Core of a 1.1 kg indoor walking robot's trunk; one a year. Millimetres from the waist axis at the trunk's underside: x left, y back, z up.
- Waist horn: 17 across, four M2 on a 13 circle, face z 2.
- Shoulder servos, 35.8×19.6×23, stall 0.49 N·m: lids x ±31, outputs y −6, z 34.5, long ends down. On each output's line a boss, 6 across and 5 long, stands out of the inner end and lets out the lead. Side plates screw on at z 6.2 and 47.6.
- Neck holder: seat z 50.4, screws x ±17 and ±26, y 0.5; its 23.2-wide cup hangs to z 46.
- Sensor post: screws x 18, y −14; x 25.6, y −9.4.
- Battery, 53×13×30: base z 11, back y −18.2; leads out of the left end at y −20.8, and down.
- Circuit board: seat y 9.5, holes x ±26.5, z 9.5 and 41.
- Cover screws: x ±29.6, y −27, z 7.5; x ±25, y 40.4, z 6.4.
- Hip leads, 26 out, rise to z 2.9 while the trunk turns ±45°; a cable rises within x ±17 behind y 23.
- One screw of each hip servo, x ±18.5, y −23.7, z −3: a key reaches it from above.

Most of the trunk hangs on this piece, so I make it in one: a floor on the waist horn and a tower round each shoulder servo. For a single copy with deep pockets, filament printing in PLA fits, floor on the bed.

The floor is 3.6 mm thick, and the four countersunk horn screws clamp 2.4 mm of plastic. A driver reaches them from above, between the towers, while the shoulder servos are out; once in, their bosses cover the front two. Each tower is 24 mm deep, which leaves 2 mm walls in front of and behind the servo's pocket. Windows of 12 × 25 mm lighten those walls; their gabled tops print without support. The battery's left wall starts in mid-air at z 25 and stands 8 mm out, so it needs support, as do the lips over the battery and the horn's recess.

The hip leads sweep an arc as the trunk turns, so a horseshoe groove 4.2 mm deep clears them by 1.3 mm. That is deeper than the floor, so a ridge roofs the groove with 1.4 mm. The groove runs out behind into the notch for the rising cable. Shelves in front of the towers carry the battery, and standoffs behind them hold the board.

CAD program (CadQuery, mm):

```python
"""Chest frame. Floor on the waist horn, a tower for each shoulder servo, and the battery's bay.
Origin: 18 in front of the waist axis and 196 below the trunk's underside."""

import math
import cadquery as cq

X, Y, Z = cq.Vector(1, 0, 0), cq.Vector(0, 1, 0), cq.Vector(0, 0, 1)
LEFT, RIGHT = 1, -1
HIP_X = 26
YAW_Y = 18  # waist and hip yaw axes, behind the legs' pitch axes
CHEST_Y = 12  # neck and shoulder axes
SHOULDER_Z = 230.5
SERVO_L, SERVO_W, SERVO_H, SERVO_R = 35.8, 19.6, 23, 3
NOSE = SERVO_W / 2
TAIL = SERVO_L - NOSE
BOSS_D = 6
CORNER_IN = 2.3
TAIL_HOLES = [(TAIL - CORNER_IN, k * (NOSE - CORNER_IN)) for k in (1, -1)]
HORN_D = 17
HORN_FACE = 5
HORN_PCD = 13
HUB_D, HUB_H = 7.6, 1
HORN_HOLES = [(a * HORN_PCD / 8 ** 0.5, b * HORN_PCD / 8 ** 0.5) for a in (1, -1) for b in (1, -1)]
WALL, FLOOR, FIT, GAP, LEAD_IN = 1.6, 2, 0.2, 0.5, 0.4
CUP = NOSE + FIT + WALL  # half the width of a wall round a servo
CLEAR_D, PILOT_D, COUNTERBORE_D, SINK_D = 2.3, 1.6, 4.4, 4.5
SCREW_SEAT = HORN_FACE + 2.4
PILOT_DEPTH = 6
PLUG_WAY = (10, 4.2)
PELVIS_TOP = 193
STANDOFF = 3.5
STANDOFF_D = 5.5
HEAD_SUNK = 2  # the back cover's screw heads lie this deep in it
FRAME_Z, FRAME_T, FRAME_X, FRAME_FRONT = 196, 3.6, 31, -12.5
GROOVE_R, GROOVE_FRONT, GROOVE_H, GROOVE_ROOF = (HIP_X - 5, HIP_X + 3.6), -5, 4.2, 1.4  # over the hip yaw servos' bosses and leads
TOWER_D, TOWER_X, TOWER_TOP = 24, 6.6, 246.4
TOWER_WINDOW, TOWER_WINDOW_AT = (12, 25), (19, 210)  # width, height; x, sill: in each tower's front and rear wall
CHEST_HALF = 33
CHEST_BACK = 62
SIDE_SCREWS = [(CHEST_Y, 202.2), (CHEST_Y, 243.6)]
DECK_SCREWS = [(k * x, 18.5) for k in (1, -1) for x in (17, 26)]
POST_SCREWS = [(18, 4), (25.6, 8.6)]  # the sensor post's, staggered so that no section of its foot has both counterbores
FRONT_SIDE_SCREW = (-9, 203.5)
PAD_T = 3.4
LEAD_NOTCH = (-5.6, 210)  # the first is the front of the notch for the battery's leads, behind the cover's side screw; the second isn't used here
BACK_SCREWS = [(-25, 202.4), (25, 202.4), (0, 244.5)]
BATTERY_SIZE, BATTERY_Z, BATTERY_ROOM = (53, 13, 30), 207, 0.6
FEED_WAY = (17, 41)
CONTROLLER_Z = 222
CONTROLLER_HOLES, CONTROLLER_RESTS = [(k * 26.5, y) for k in (1, -1) for y in (-16.5, 15)], [(k * 10, -2) for k in (1, -1)]
YAW_GAP = FRAME_Z - PELVIS_TOP
NECK_Z = 242


def pos(x, y, z):
    return cq.Location(cq.Vector(x, y, z))


def seat(at, out, tail):
    """Where a servo or a horn sits: z along its output, x toward the long end of its case."""
    return cq.Location(cq.Plane(cq.Vector(*at), tail, out))


def spots(at, points, z=0):
    return [at * pos(x, y, z) for x, y in points]


def shoulder_seat(side):
    return seat((side * FRAME_X, CHEST_Y, SHOULDER_Z), X * side, -Z)


def rear_spots(y, points):
    return [seat((x, y, z), Y, X) for x, z in points]


WAIST_SEAT = seat((0, YAW_Y, PELVIS_TOP), Z, -Y)
CONTROLLER_SEAT = seat((0, TOWER_D + STANDOFF, CONTROLLER_Z), Y, -X)


def placed(tool, places):
    """A copy of the tool at each place."""
    return cq.Workplane().newObject([tool.val().moved(place) for place in places])


def block(x, y, z):
    """A rectangular pad or pocket between the given limits."""
    return (
        cq.Workplane()
        .box(abs(x[1] - x[0]), abs(y[1] - y[0]), abs(z[1] - z[0]))
        .translate((sum(x) / 2, sum(y) / 2, sum(z) / 2))
    )


def both(half):
    return -half, half


def turned(*steps):
    """A solid of revolution about z through (diameter, z) steps."""
    points = [(0, steps[0][1]), *((d / 2, z) for d, z in steps), (0, steps[-1][1])]
    return cq.Workplane("XZ").polyline(points).close().revolve(360, (0, 0, 0), (0, 1, 0))


def bore(places, *steps):
    """A stepped hole at each place, or a round boss."""
    return placed(turned(*steps), places)


def plan(x0, x1, y0, y1, radius):
    return (
        cq.Sketch()
        .push([((x0 + x1) / 2, (y0 + y1) / 2)])
        .rect(x1 - x0, y1 - y0)
        .reset()
        .vertices()
        .fillet(radius)
    )


def servo_pocket(body, at, reach=0.6):
    """Room for a 35.8 x 19.6 case, with a lead-in and the hole for its boss"""
    size = (-NOSE - FIT, TAIL + FIT, -NOSE - FIT, NOSE + FIT)
    wide = [v + math.copysign(LEAD_IN, v) for v in size]
    case = plan(*size, SERVO_R - 0.5)
    mouth = plan(*wide, SERVO_R - 0.5 + LEAD_IN)
    room = cq.Workplane(origin=(0, 0, -SERVO_H)).placeSketch(case).extrude(SERVO_H + reach)
    lead_in = (
        cq.Workplane(origin=(0, 0, -LEAD_IN))
        .placeSketch(case, mouth.moved(pos(0, 0, LEAD_IN)))
        .loft(ruled=True)
    )
    floor = at * pos(0, 0, -SERVO_H)
    plug_way = block(both(PLUG_WAY[0] / 2), both(PLUG_WAY[1] / 2), (-8, 0))  # a keyhole for a servo's plug
    return (
        body.cut(placed(room, [at]))
        .cut(placed(lead_in, [at]))
        .cut(bore([floor], (BOSS_D + 0.6, -8), (BOSS_D + 0.6, -LEAD_IN), (BOSS_D + 0.6 + 2 * LEAD_IN, 0)))
        .cut(placed(plug_way, [floor]))
    )


def sunk_holes(places, depth, access):
    return bore(places, (CLEAR_D, -depth), (CLEAR_D, (CLEAR_D - SINK_D) / 2), (SINK_D, 0), (SINK_D + FIT, 0), (SINK_D + FIT, access))


def pilots(places, depth=PILOT_DEPTH, d=PILOT_D):
    return bore(places, (d, -depth), (d, -0.3), (d + 0.6, 0))


def horn_seat(body, at, face, access):
    """The recess for the 17 mm horn, the pilot for its hub, and four holes on its 13 mm circle."""
    recess, hub = HORN_D + 2 * FIT, HUB_D + FIT
    top = HORN_FACE + HUB_H + FIT
    return (
        body.cut(bore([at], (recess + 2 * LEAD_IN, face), (recess, face + LEAD_IN), (recess, HORN_FACE), (hub, HORN_FACE), (hub, top)))
        .cut(bore([at], (COUNTERBORE_D, top), (COUNTERBORE_D, SCREW_SEAT + access)))  # to the horn's centre screw
        .cut(sunk_holes(spots(at, HORN_HOLES, SCREW_SEAT), SCREW_SEAT - HORN_FACE, access))
    )


def window(at, size, depth):
    """A lightening window in a hidden wall; it has a 45 degree gable, and prints without support"""
    half, height = size[0] / 2, size[1]
    outline = (
        cq.Sketch()
        .polygon([(-half, 0), (half, 0), (half, height - half), (0, height), (-half, height - half), (-half, 0)])
        .vertices()
        .fillet(1)
    )
    return cq.Workplane("XZ", origin=at).placeSketch(outline).extrude(depth, both=True)


def side_spots(side, x, points):
    return [seat((side * x, y, z), X * side, Y) for y, z in points]


def waist_groove(height, wall=0):
    """A horseshoe about the waist's axis, which runs out behind into the rising cable's notch; with wall, the ridge that roofs it."""
    front = GROOVE_FRONT - wall
    return (
        cq.Workplane(origin=(0, YAW_Y, FRAME_Z))
        .circle(GROOVE_R[1] + wall)
        .circle(GROOVE_R[0] - wall)
        .extrude(height)
        .cut(block(both(1.5 * HIP_X), (front - HIP_X, front), (FRAME_Z, FRAME_Z + height)))
    )


deck, back, posts = FRAME_Z + FRAME_T, CHEST_BACK - WALL, CHEST_BACK - WALL - HEAD_SUNK
bay_x, bay_top = BATTERY_SIZE[0] / 2 + BATTERY_ROOM, BATTERY_Z + BATTERY_SIZE[2] + BATTERY_ROOM
ridge = GROOVE_H + GROOVE_ROOF

frame = (
    cq.Workplane(origin=(0, 0, FRAME_Z))
    .placeSketch(plan(-FRAME_X, FRAME_X, FRAME_FRONT, back, 2))
    .extrude(FRAME_T)
    .union(block(both(TOWER_X), (0, YAW_Y + 9), (deck, PELVIS_TOP + SCREW_SEAT + GAP)))
    .union(waist_groove(ridge, GROOVE_ROOF - FIT))
)

for side in (LEFT, RIGHT):
    frame = (
        frame.union(block((side * TOWER_X, side * FRAME_X), (0, TOWER_D), (deck, TOWER_TOP)))
        .union(block((side * 22, side * (CHEST_HALF - PAD_T)), (FRAME_FRONT + GAP, 0), (deck, BATTERY_Z)))  # shelf
        .union(block((side * bay_x, side * (bay_x + FLOOR)), (-8, 0), (BATTERY_Z + 14 * (side == LEFT), bay_top + WALL)))
        .union(block((side * 20, side * bay_x), (-8, 0), (bay_top, bay_top + WALL)))
    )
    frame = servo_pocket(frame, shoulder_seat(side))
    frame = frame.cut(window((side * TOWER_WINDOW_AT[0], CHEST_Y, TOWER_WINDOW_AT[1]), TOWER_WINDOW, TOWER_D / 2))
    x, y = TAIL_HOLES[0]  # a key reaches the hip yaw servo's inner screw through the floor
    frame = (
        frame.cut(bore([pos(side * (HIP_X - y), YAW_Y - x, FRAME_Z)], (SINK_D + FIT, 0), (SINK_D + FIT, ridge)))
        .cut(pilots(side_spots(side, FRAME_X, SIDE_SCREWS)))
        .cut(pilots(side_spots(side, CHEST_HALF - PAD_T, [FRONT_SIDE_SCREW])))
    )

frame = (
    frame.cut(block(both(CUP + FIT), (-1, TOWER_D + 1), (NECK_Z, TOWER_TOP)))
    .cut(block((BATTERY_SIZE[0] / 2, FRAME_X), (LEAD_NOTCH[0], 0), (FRAME_Z + ridge, BATTERY_Z)))  # the battery's leads pass the shelf
    .cut(waist_groove(GROOVE_H))  # its roof clears the hip yaw leads by 1.3 over the waist's whole range
)
frame = horn_seat(frame, WAIST_SEAT, YAW_GAP, 45)
feed_way = (
    cq.Workplane(origin=(0, 0, FRAME_Z))
    .placeSketch(plan(*both(FEED_WAY[0]), FEED_WAY[1], back + 6, 5))
    .extrude(ridge)
)
frame = frame.cut(feed_way)  # the rising cable swings in here

for x, z in BACK_SCREWS[:2]:
    frame = frame.union(block((x - 3, x + 3), (posts - 7, posts), (deck, z + 2.6)))
frame = (
    frame.cut(pilots(rear_spots(posts, BACK_SCREWS[:2])))
    .cut(pilots(spots(pos(0, 0, TOWER_TOP), DECK_SCREWS + POST_SCREWS), 5))
    .union(bore(spots(CONTROLLER_SEAT, CONTROLLER_HOLES), (STANDOFF_D, -STANDOFF), (STANDOFF_D, 0)))
    .cut(pilots(spots(CONTROLLER_SEAT, CONTROLLER_HOLES), STANDOFF + FLOOR))
    .union(bore(spots(CONTROLLER_SEAT, CONTROLLER_RESTS), (4, -STANDOFF), (4, 0)))  # plain rests, which back the board as plugs are pushed in
)

result = frame
```
